Design the jaw that stays still in a pair of locking pliers. Coordinates in mm: x rearward from the jaw tips, y up from the handle's centre line.

It is riveted between the two cheeks of a pressed handle, which start at about x = 40, by 7 mm rivets at (50.5, 0.5) and (84.5, 0.5). The handle's back is half-round inside, radius 3.6, with its crown at y = 10.7 above x = 40, 11.5 above x = 54 and 9.7 above x = 88. The moving jaw, 7 thick, turns between the same cheeks about (67, -10.5). Its boss there has a radius of 7, and it must stay free when the cheeks are riveted tight.

Shut, the moving jaw's face runs back from (0.5, -24), rising at 5°. The two faces should be parallel once it has turned 12°. They grip steel up to class 8.8, flat or hexagonal, with as much as 10 kN at mid-face. Nothing may be thicker than 20 mm. Quantity: 200,000 a year.

Teeth that bite class 8.8 bolts and a tang that bends under 10 kN both call for a hardened alloy steel: 42CrMo4, drop-forged and brought to 44 HRC. The dies part in the middle plane, with 5° of draft.

The face slopes at 17°, which is the moving jaw's 5° plus the 12° turn. A pad widens it from 9.5 mm at the tip, for reach, to 14 mm at the heel. Nine coarse grooves and three fine ones run straight across, so one broach stroke cuts them before hardening.

The tang is ground to 7.2 mm. It spaces the cheeks and leaves the 7 mm moving jaw 0.1 mm a side. Its lower edge is cut back 0.6 mm clear of that jaw's boss.

If the rivets carried everything, the front one would take about 20 kN. The tang's rounded crown therefore seats in the front of the handle's back, 0.05 mm clear, and takes part of the load off the tang's neck.

CAD program (CadQuery, mm):

```python
"""Fixed jaw."""

import math

import cadquery as cq

TANG_PINS = [(50.5, 0.5), (84.5, 0.5)]
LARGE_RIVET = (7, 9.2, 2.2)
WEB, SIDE_PLAY = 7, 0.1
TANG = WEB + 2 * SIDE_PLAY  # the cheeks are riveted tight on the fixed jaw, which spaces them for the moving one
DRAFT, PAD_DRAFT = 5, 10
EDGE_R, PAD_EDGE_R = 0.8, 0.5
TIP = (0.5, -24)
TIP_GAP = 0.1  # closes as the toggle passes its dead centre
FIXED_FACE = 17  # slope of the toothed face
FACE_LENGTH = 38.5
PAD_DEPTH, PAD_R = 8.5, 7.5
PAD_TIP, PAD_HEEL = 9.5, 14  # the pads thin toward the tip
FINE_TEETH = (4.8, 1.5, 3, 0.65)  # 90 degree grooves: first, pitch, count, depth
COARSE_TEETH = (10, 2.85, 9, 1.3)
FIXED_JAW = [(0.5, -25.3, 1.5), (33.5, -15, 4), (37.5, -17.2, 3), (56, -13.7, 8), (62.6, -2.9, 7.6), (72, -2.9, 7.6), (78, -7, 4),
             (92, -7, 6), (92, 6, 4), (58, 8, 100), (38, 8, 1.2), (36, 13, 1.5), (12.5, 6, 42), (0.3, -17, 16)]
SHEET = 2.5
HALF = TANG / 2 + SHEET  # half the width over the cheeks
CROWN, SEAT_PLAY = [(33, 2, 0), (88, 2, 0), (80, 13, 0), (33, 13, 0)], 0.05
CROWN_BACK = [(30, 12.5, 0), (50, 14, 120), (90, 11.8, 0)]


def bend(before, corner, after):
    """Start, middle and end of the arc that rounds a corner (x, y, radius)."""
    point, radius = cq.Vector(*corner[:2]), corner[2]
    back = (cq.Vector(*before[:2]) - point).normalized()
    ahead = (cq.Vector(*after[:2]) - point).normalized()
    half = back.getAngle(ahead) / 2
    reach = radius / math.tan(half)
    middle = (back + ahead).normalized() * (radius / math.sin(half) - radius)
    return [(p.x, p.y) for p in (point + back * reach, point + middle, point + ahead * reach)]


def outline(corners, plane="XY"):
    """A closed polyline with a radius at each corner."""
    bends = [bend(*c) for c in zip(corners[-1:] + corners[:-1], corners, corners[1:] + corners[:1])]
    sketch = cq.Workplane(plane).moveTo(*bends[-1][2])
    for start, middle, end in bends:
        sketch = sketch.lineTo(*start)
        if start != end:
            sketch = sketch.threePointArc(middle, end)
    return sketch.close()


def face_plane():
    """The jaw's toothed face: x from the tip along it, y into the jaw."""
    slope = math.radians(FIXED_FACE)
    return cq.Plane((TIP[0], TIP[1] + TIP_GAP / 2, 0), xDir=(math.cos(slope), math.sin(slope), 0), normal=(0, 0, 1))


def jaw_forging():
    """A drafted web with a raised pad on each side."""
    face = face_plane()
    heel, flat = FACE_LENGTH + 0.4, TANG / 2
    land = [(-5, -8, 0), (heel, -8, 0), (heel, PAD_DEPTH, PAD_R), (-5, PAD_DEPTH, 0)]
    crown = cq.Plane(
        face.origin + cq.Vector(0, 0, PAD_TIP / 2),
        normal=cq.Vector(0, 0, 1) - face.xDir * ((PAD_HEEL - PAD_TIP) / 2 / FACE_LENGTH),
    )
    pad = (
        outline(land, face)
        .extrude(WEB + 1, taper=PAD_DRAFT)
        .cut(cq.Workplane(crown).rect(200, 200).extrude(10))
        .faces(">Z")
        .edges()
        .fillet(PAD_EDGE_R)
        .intersect(outline(FIXED_JAW).extrude(WEB + 1, taper=DRAFT))
    )
    seat = outline(CROWN).extrude(flat, taper=DRAFT).intersect(round_back(CROWN_BACK, -20, SHEET + SEAT_PLAY))
    return (
        outline(FIXED_JAW)
        .extrude(flat, taper=DRAFT)
        .faces(">Z")
        .edges()
        .fillet(EDGE_R)
        .union(seat)
        .union(pad)
        .mirror("XY", union=True)
    )


def teeth(clear):
    """What is cut away along a jaw's face, out to a clear distance from it."""
    grooves = [(first + k * pitch, depth) for first, pitch, count, depth in (FINE_TEETH, COARSE_TEETH) for k in range(count)]
    zigzag = [point for u, depth in grooves for point in ((u - depth, 0), (u, depth), (u + depth, 0))]
    return [(-2, 0), (-2, -clear), (FACE_LENGTH, -clear), (FACE_LENGTH, 0), *zigzag[::-1]]


def round_back(back, depth, wall):
    """A round-backed bar that reaches from a back line toward +y (or -y), less a wall."""
    first, last = back[0][:2], back[-1][:2]
    start, middle, end = bend(*back)
    path = cq.Workplane("XY").moveTo(*first).lineTo(*start).threePointArc(middle, end).lineTo(*last).wire()
    way = cq.Vector(*back[1][:2]) - cq.Vector(*first)
    return (
        cq.Workplane(cq.Plane((*first, 0), xDir=(-way.y, way.x, 0), normal=way))
        .center(depth / 2, 0)
        .slot2D(abs(depth) - 2 * wall, 2 * (HALF - wall))
        .sweep(path.val())
    )


grooves = cq.Workplane(face_plane()).polyline(teeth(6)).close().extrude(PAD_HEEL, both=True)
pins = cq.Workplane("XY").pushPoints(TANG_PINS).circle(LARGE_RIVET[0] / 2).extrude(TANG, both=True)

result = jaw_forging().cut(grooves).cut(pins)
```
